The control pulse, 1 A, has to get from a capsule's side terminal to a pad at the centre of a silicon wafer. The pad's face and centre are the datum. The pad is 2.3 mm across, and the assembly can put the contact up to 0.55 mm off centre.

The terminal is a tube of 1.0 mm bore on a radial line 4.8 mm below the pad. It runs from 16 to 24 mm from the axis, and its tip will be closed on this part. A ceramic plunger, 1.35 mm long with a 0.65 mm hole, is threaded on from the terminal end and presses the contact on the pad with about 2.9 N. The contact moves 0.6 mm as the capsule closes. An insulating sleeve of 0.5 mm bore covers the radial run. The need is 20,000 a year at up to 125 °C.

One piece of wire can be contact and conductor, with no joint inside the capsule. Copper of 0.4 mm is thin enough to flex with the 0.6 mm movement and to slip into the sleeve and the tube. In a pulse it carries 1 / 0.126 = 8 A/mm², which is harmless for so short a time. Silver plating keeps the pressed contact clean.

The end is upset to a head 1.0 mm across and 0.25 mm thick. It overlaps the plunger's hole all round and may sit 0.65 mm off centre before it leaves the pad, so 0.1 mm is to spare.

The wire drops 4.8 mm and turns outwards with a 1.4 mm centre-line radius. The plunger must pass this bend. At 1.2 mm its hole would have to be 0.66 mm, just too much. The radial leg ends at 24 mm, level with the tube's tip, where it can be sealed in.

The part in OpenSCAD (millimetres):

```openscad
// Gate wire. z = 0 is the level run's axis; the pad's face is at z = 4.8, its centre at x = y = 0.

$fn = 96;

CATHODE_H = 7.8;
WASHER_T = 0.5;
SILVER_T = 0.1;
WAFER_Z = CATHODE_H + WASHER_T + SILVER_T;
CERAMIC_BORE = 32;
GATE_Z = 3.6;
TUBE_L = 8;
TUBE_R = CERAMIC_BORE / 2;
WIRE_D = 0.4;
WIRE_BEND = 1.4;  // the bend is wide enough for the plunger to pass
WIRE_HEAD_D = 1;
WIRE_HEAD_H = 0.25;
WIRE_RISE = WAFER_Z - GATE_Z;
WIRE_REACH = TUBE_R + TUBE_L;
eps = 0.01;

module wire() {
    // upright run, ending inside the head
    translate([0, 0, WIRE_BEND - eps])
        cylinder(d = WIRE_D, h = WIRE_RISE - WIRE_HEAD_H / 2 - WIRE_BEND + eps);

    // bend
    translate([WIRE_BEND, 0, WIRE_BEND])
        rotate([90, 0, 0])
            rotate([0, 0, 180])
                rotate_extrude(angle = 90)
                    translate([WIRE_BEND, 0])
                        circle(d = WIRE_D);

    // level run
    translate([WIRE_BEND - eps, 0, 0])
        rotate([0, 90, 0])
            cylinder(d = WIRE_D, h = WIRE_REACH - WIRE_BEND + eps);

    // head
    translate([0, 0, WIRE_RISE - WIRE_HEAD_H])
        cylinder(d = WIRE_HEAD_D, h = WIRE_HEAD_H);
}

wire();
```
